A sheet cover closes the rear of a crawler's lift platform between two upright side plates. I need the small piece that ties the cover to a side plate, one at each side and preferably the same for both: 400 a year.

Measure from the corner where the cover's underside meets the side plate's inner face, at the piece's own middle. The side plate, 3 mm thick, has two 3.4 mm holes, 11 and 18 mm below that corner, measured square to the cover, which slopes down 10 degrees to the rear. The cover, 2 mm thick, has a countersunk hole for M2.5, 3.75 mm inboard. A lift arm swings past 7.4 mm inboard, and the side plate ends about 28 mm down.

Allow for a hand pulling on the cover with 100 N. It gets wet and muddy, and the cover comes off at each service.

The arm decides the thickness: 6.5 mm leaves 0.9 mm of air. A folded sheet tab would be too thin for threads that are used at each service, so the piece is milled from 6061 flat bar, 12 mm long and 22 mm high.

Two M3 threads go right through for the side plate's screws. The M2.5 thread in the top is 4 mm deep, ample for 100 N. Its drilled hole ends 4 mm above the upper cross hole, with 1.5 mm of wall on the arm's side.

All holes lie on the piece's middle plane, so turning it half round makes it fit the other side: one part number, no hands to mix up.

CAD program (CadQuery, mm):

```python
"""Cover block. Hangs from z = 0; y = 0 lies against the side plate."""

import cadquery as cq

PITCH = {2: 0.4, 2.5: 0.45, 3: 0.5, 4: 0.7, 5: 0.8, 6: 1, 8: 1.25}  # ISO 261 coarse threads
RAIL_Y = 46
BLOCK_Y = 42.75
BLOCK_L = 12
BLOCK_H = 22
BLOCK_SCREWS_Z = (-11, -18)


def tapped(body, d, engaged):
    """A blind thread for a screw that enters so far, with the tap's and the drill's overrun."""
    return body.cboreHole(d - PITCH[d], d, engaged + 1.5 * PITCH[d], engaged + 3.2 * PITCH[d])


thick = 2 * (RAIL_Y - BLOCK_Y)
block = (
    cq.Workplane("XY")
    .center(0, -thick / 2)
    .rect(BLOCK_L, thick)
    .extrude(-BLOCK_H)
)
block = tapped(
    block.faces(">Z").workplane(origin=(0, BLOCK_Y - 0.5 - RAIL_Y, 0)), 2.5, 4
)
screws = (
    cq.Workplane("XZ")
    .pushPoints([(0, z) for z in BLOCK_SCREWS_Z])
    .circle(3 / 2)
    .extrude(thick)
)

result = block.cut(screws)
```
